Close a six-cell lead-acid battery, hold its terminals and vent all cells through one valve. Millimetres from the base's centre (x, y); heights from the base.

- PP case: weld to its 171×83 rim and partitions at height 133.5, moulded 2 mm taller to make up for the melt; cells 26.4×80, pitch 28. Hide the flash.
- Envelope: 175×87×155.
- Lead terminals: ringed bushings Ø13.6 at (±70, 20), heights 128.5–136.5; torque feet 19.6×10×2 above, at (±70, 30); blocks 17×14 at (±70, 31.5), top 153. Load 150 N down. No straight bar may bridge them bare.
- Manifold floor, from below: 164.2×25.2 at height 140.5, y −25.5, widening 5° a side down to 133.5.
- Valve at (0, −22.5): rubber cap, bore 8.2, stretched 10%; flame disc 16×3 above. Gas: 39 kPa.
- Flush top, strapped with 300 N: cover 165×20.5×2 at y −22.5, six Ø3×1.2 pegs, and a vent slot 8×0.7 along its underside, open at both ends; strip 165×23×2 at y 0, six Ø12.8 plugs, beaded 3 down; pitch 28.
- Acid; 200,000 yearly.

PP welds to the PP case and resists acid, so I injection mould the lid in it, round both terminals. The plastic shrinks onto their rings. A 1.2 mm plinth covers the ends of each foot, which pass the bolt's torque to the lid.

Weld ribs follow the case's rim and, beside the manifold floor, its partitions. Behind the skirt, a 1 mm wide trap hides the flash.

Along the deck's front, one passage links all cells to the valve; behind that, partitions keep them apart.

The valve tube is 9 mm across, which stretches the 8.2 mm cap by 10%.  The disc's seat narrows from 16.2 mm by 3° a side, so the disc wedges.

Each fill port squeezes its plug by 0.8 mm in a 12 mm seat. Below, a wider bore gives the bead a ledge to catch.

Guard walls at 154 mm, 1 mm above the bare terminals, hold a straight bar off them.

The model, in build123d:

```python
"""Lid. The origin lies over the base's centre at height 138.5, the upper edge of the lid's rim."""

from math import radians, tan
from build123d import *

LENGTH, WIDTH, HEIGHT = 175, 87, 155
SEAM_Z, LEDGE_Z = 133, 138.5  # lower and upper edge of the lid's rim
PLAY = 0.2
CORNER_R = 3
DRAFT = 0.5
CELLS = 6
CELL_PITCH = 28
CELL_W = 80
CELL_R = 1.2
PARTITION = 1.6
CELL_L = CELL_PITCH - PARTITION
CELL_X = [(i - (CELLS - 1) / 2) * CELL_PITCH for i in range(CELLS)]
SLOPE = tan(radians(DRAFT))
SEAL_Z = 133.5
FLASH_TRAP = 1
WALL, SKIRT, TUBE_WALL = 2, 1, 1.5
SEAL = SEAL_Z - LEDGE_Z
DECK_L, DECK_FRONT, DECK_BACK, DECK_DRAFT = 168, -40, 13, 5
DECK_H = HEIGHT - LEDGE_Z
GUARD_PITCH, GUARD_W, GUARD_END, GUARD_H = 106.5, 8.5, 42, 15.5
STRIP_T = 2
COVER_W, COVER_Y = 20.5, -22.5
CHANNEL_H, CHANNEL_FRONT, CHANNEL_BACK = DECK_H - STRIP_T, COVER_Y - COVER_W / 2 - PLAY, 13.5
DRAIN_W = 1.2
DRAIN_DEPTH = 0.5
PORT_D, PORT_SEAT, PORT_BORE, PORT_DEPTH = 12, 3, 13.8, 8
PEGS = 6
PEG_HOLE = 3.6
PEG_L = 1.2
PEG_PITCH = 28
MARK_X, MARK_Y, MARK_L, MARK_W, MARK_H = 38, 28, 9, 1.6, 0.4  # polarity signs
PLINTH_L, PLINTH_W, PLINTH_H = 21, 12, 1.2
PASSAGE_BACK, PASSAGE_WALL = -13.5, 2.5
MANIFOLD_L = 164.2
MANIFOLD_W = 25.2
MANIFOLD_Y = -25.5
MANIFOLD_TOP = 2
WELL_D, WELL_DEPTH, DISC_D, DISC_T = 13, 10, 16, 3
SEAT_D, SEAT_H, NOTCH = 9, 5, 1.5
SEAT_TOP = CHANNEL_H - WELL_DEPTH + SEAT_H
LUG_Y = 20
CAST_DRAFT = 1.5
POST_X = CELL_X[-1]
TERMINAL_Y = 31.5
TERMINAL_L = 17
TERMINAL_W = 14
TERMINAL_H = 14.5
TERMINAL_R = 2.2
FOOT_L, FOOT_W, FOOT_T, FOOT_Y = 19.6, 10, 2, 30
BUSH_D = 11.8
BUSH_TOP = 9
BUSH_H = 10
RING_D, GROOVE_W, GROOVE_DEPTH = 13.6, 1.6, 1
BOLT_Y = TERMINAL_Y - LUG_Y
UP = (Align.CENTER, Align.CENTER, Align.MIN)
DOWN = (Align.CENTER, Align.CENTER, Align.MAX)
FROM_EDGE = (Align.CENTER, Align.MIN)
POSTS = [Pos(-POST_X, LUG_Y), Pos(POST_X, LUG_Y)]  # positive, negative


def rim(inset):
    """An outline that lies inset from the edge of the lid."""
    return RectangleRounded(LENGTH - 2 * inset, WIDTH - 2 * inset, CORNER_R - inset, mode=Mode.PRIVATE)


def deck(inset, bottom, top):
    """The raised deck with its two guard walls, or a body that lies inset from their faces."""
    with BuildPart(mode=Mode.PRIVATE) as body:
        with BuildSketch(Plane.XY.offset(bottom)), Locations((0, DECK_FRONT + inset)):
            Rectangle(DECK_L - 2 * inset, DECK_BACK - DECK_FRONT - 2 * inset, align=FROM_EDGE)
            with GridLocations(GUARD_PITCH, 0, 2, 1):
                Rectangle(GUARD_W - 2 * inset, GUARD_END - DECK_FRONT - 2 * inset, align=FROM_EDGE)
        extrude(amount=top - bottom)
        draft(body.faces().filter_by(Axis.Z, reverse=True), Plane.XY.offset(bottom), DECK_DRAFT)
        fillet(body.edges().group_by(Axis.Z)[1], 0.6 if inset else 2)
    return body.part


def manifold_seat(oversize=0):
    """The wedge that the manifold floor fills in the lid, down through the weld ribs"""
    with BuildPart(mode=Mode.PRIVATE) as wedge:
        with BuildSketch(Plane.XY.offset(MANIFOLD_TOP)):
            RectangleRounded(MANIFOLD_L + 2 * oversize, MANIFOLD_W + 2 * oversize, 1 + oversize)
        extrude(amount=SEAL - MANIFOLD_TOP)
        draft(wedge.faces().filter_by(Axis.Z, reverse=True), Plane.XY.offset(MANIFOLD_TOP), DECK_DRAFT)
    return wedge.part


def lid_shot():
    """The room in the lid's mould, before the terminals stand in it."""
    seam = SEAM_Z - LEDGE_Z
    outside, inside = deck(0, 0, DECK_H), deck(WALL, -WALL, DECK_H - WALL)
    drain_floor, seat = deck(DRAIN_DEPTH, 0, DECK_H), manifold_seat()
    skirt, weld_rim = rim(SKIRT), rim(SKIRT + FLASH_TRAP)
    with BuildPart() as lid:
        with BuildSketch(Plane.XY.offset(seam)):
            RectangleRounded(LENGTH, WIDTH, CORNER_R)
        extrude(amount=-seam, taper=1)
        fillet(lid.edges().group_by(Axis.Z)[-1], 0.8)
        with BuildPart() as top:
            add(outside)
            with Locations((0, 0, GUARD_H)):
                Box(LENGTH, WIDTH, DECK_H, align=(Align.CENTER, Align.MIN, Align.MIN), mode=Mode.SUBTRACT)
            rims = top.faces().filter_by(Axis.Z).sort_by(Axis.Z)[1:].edges()
            fillet(rims.filter_by(lambda e: abs(e.center().Y) > 1), 1)
            with BuildSketch(Plane.XY.offset(CHANNEL_H)), Locations((0, CHANNEL_FRONT)):  # for cover and strip
                Rectangle(LENGTH, CHANNEL_BACK - CHANNEL_FRONT, align=FROM_EDGE)
            extrude(amount=STRIP_T, mode=Mode.SUBTRACT)
            with BuildPart(mode=Mode.SUBTRACT):  # a drain groove under each vent slit
                with Locations((0, COVER_Y)):
                    Box(LENGTH, DRAIN_W, DECK_H, align=UP)
                add(drain_floor, mode=Mode.SUBTRACT)
        with Locations((-MARK_X, MARK_Y), (MARK_X, MARK_Y)):
            Box(MARK_L, MARK_W, MARK_H, align=UP)
        with Locations((-MARK_X, MARK_Y)):
            Box(MARK_W, MARK_L, MARK_H, align=UP)

        # skirt, flash trap, weld ribs, head room of the cells and gas passage
        with BuildSketch(Plane.XY.offset(seam)):
            add(skirt)
        extrude(amount=SEAL - seam, mode=Mode.SUBTRACT)
        with BuildSketch(Plane.XY.offset(SEAL)):
            add(skirt)
            add(weld_rim, mode=Mode.SUBTRACT)
            with GridLocations(CELL_PITCH, 0, CELLS, 1):
                RectangleRounded(CELL_L, CELL_W, CELL_R)
        extrude(amount=-SEAL - WALL, mode=Mode.SUBTRACT)
        with BuildPart(mode=Mode.SUBTRACT):
            add(inside)
            with BuildSketch(Plane.XY.offset(CHANNEL_H - WALL)), Locations((0, CHANNEL_FRONT - WALL)):
                Rectangle(LENGTH, WIDTH, align=FROM_EDGE)
            extrude(amount=STRIP_T, mode=Mode.SUBTRACT)
            with BuildSketch(Plane.XY.offset(CHANNEL_H - WALL)), Locations((0, PASSAGE_BACK)):
                Rectangle(LENGTH, PASSAGE_WALL, align=FROM_EDGE)
                with GridLocations(CELL_PITCH, 0, CELLS - 1, 1):
                    Rectangle(PARTITION + 2 * CHANNEL_H * SLOPE, WIDTH, align=FROM_EDGE)
            extrude(amount=-CHANNEL_H, taper=DRAFT, mode=Mode.SUBTRACT)
        with Locations((0, MANIFOLD_Y)):
            add(seat, mode=Mode.SUBTRACT)

        # fill ports
        with BuildSketch(Plane.XY.offset(CHANNEL_H)), GridLocations(CELL_PITCH, 0, CELLS, 1):
            Circle(PORT_BORE / 2 + TUBE_WALL)
        extrude(amount=-PORT_DEPTH, taper=1)
        with Locations((0, 0, CHANNEL_H)), GridLocations(CELL_PITCH, 0, CELLS, 1):
            CounterSinkHole(PORT_D / 2, PORT_D / 2 + 0.3, PORT_SEAT)
            with Locations((0, 0, -PORT_SEAT)):
                Cone(PORT_BORE / 2, (PORT_BORE - PLAY) / 2, PORT_DEPTH - PORT_SEAT, align=DOWN, mode=Mode.SUBTRACT)

        # valve well and notched tube; the disc wedges into the top of the well and is welded on its step
        well = Plane((0, COVER_Y, CHANNEL_H))
        for wall, mode in (TUBE_WALL, Mode.ADD), (0, Mode.SUBTRACT):
            for d, depth, taper in (DISC_D + PLAY, DISC_T, 3), (WELL_D, WELL_DEPTH, 1):
                with BuildSketch(well):
                    Circle(d / 2 + wall)
                extrude(amount=-depth - wall, taper=taper, mode=mode)
        with BuildPart() as tube:
            with BuildSketch(well.offset(SEAT_H - WELL_DEPTH)):
                Circle(SEAT_D / 2)
            extrude(amount=-SEAT_H)
            draft(tube.faces().filter_by(GeomType.CYLINDER), Plane.XY.offset(SEAT_TOP), DRAFT)
            chamfer(tube.edges().sort_by(Axis.Z)[-1], 0.5)
        with BuildSketch(well.offset(-WELL_DEPTH - TUBE_WALL)):
            Circle(SEAT_D / 2 - TUBE_WALL)
        extrude(amount=SEAT_H + TUBE_WALL, taper=1, mode=Mode.SUBTRACT)
        with Locations((0, COVER_Y, SEAT_TOP)):
            Box(SEAT_D + 1, NOTCH, NOTCH, align=DOWN, mode=Mode.SUBTRACT)
        with Locations(well), GridLocations(PEG_PITCH, 0, PEGS, 1):
            Cylinder(PEG_HOLE / 2 + TUBE_WALL, PEG_L + TUBE_WALL, align=DOWN)
            Hole(PEG_HOLE / 2, PEG_L)

        # a plinth over the foot of each terminal
        with BuildSketch(), Locations((-POST_X, FOOT_Y), (POST_X, FOOT_Y)):
            RectangleRounded(PLINTH_L, PLINTH_W, 1)
        extrude(amount=PLINTH_H, taper=DECK_DRAFT)
        # a pad under that foot, and a boss round the rings
        with BuildSketch(), Locations((-POST_X, FOOT_Y), (POST_X, FOOT_Y)):
            RectangleRounded(FOOT_L + 2 * TUBE_WALL, FOOT_W + 2 * WALL, 1)
        extrude(amount=-FOOT_T - TUBE_WALL, taper=1)
        with BuildSketch(), Locations(*POSTS):
            Circle(RING_D / 2 + WALL)
        extrude(amount=-BUSH_H, taper=1)
    return lid.part


def terminal_body():
    """Block and bushing, one casting round the post's axis, without its hollows."""
    with BuildPart(mode=Mode.PRIVATE) as body:
        with BuildSketch(), Locations((0, BOLT_Y)):
            Rectangle(TERMINAL_L, TERMINAL_W)
        extrude(amount=TERMINAL_H, taper=DRAFT)
        fillet(body.edges().filter_by(Axis.Y).group_by(Axis.Z)[-1], TERMINAL_R)
        ends = body.faces().sort_by(Axis.Y)
        fillet((ends[0].edges() + ends[-1].edges()).filter_by_position(Axis.Z, 1, HEIGHT), 0.5)
        # the foot lies buried in the lid and takes the bolt's torque
        with BuildSketch(), Locations((0, FOOT_Y - LUG_Y)):
            RectangleRounded(FOOT_L, FOOT_W, 1)
        extrude(amount=-FOOT_T, taper=CAST_DRAFT)
        # the bushing rises behind the deck, so that the post is burned well above the three sealing rings
        with BuildSketch() as neck:
            Circle(BUSH_D / 2)
        for length in BUSH_TOP, -FOOT_T:
            extrude(neck.sketch, length, taper=1)
        with BuildSketch(Plane.XZ), Locations((RING_D / 2, -(BUSH_H + FOOT_T) / 2)):
            Rectangle(RING_D / 2, BUSH_H - FOOT_T, align=(Align.MAX, Align.CENTER))
            with GridLocations(0, 2 * GROOVE_W, 1, 2):
                Trapezoid(GROOVE_W, GROOVE_DEPTH, 85, rotation=90, align=FROM_EDGE, mode=Mode.SUBTRACT)
        revolve(axis=Axis.Z)
    return body.part


shot, casting = lid_shot(), terminal_body()
with BuildPart() as lid:
    add(shot)
    with Locations(*POSTS):
        add(casting, mode=Mode.SUBTRACT)

result = lid.part
```
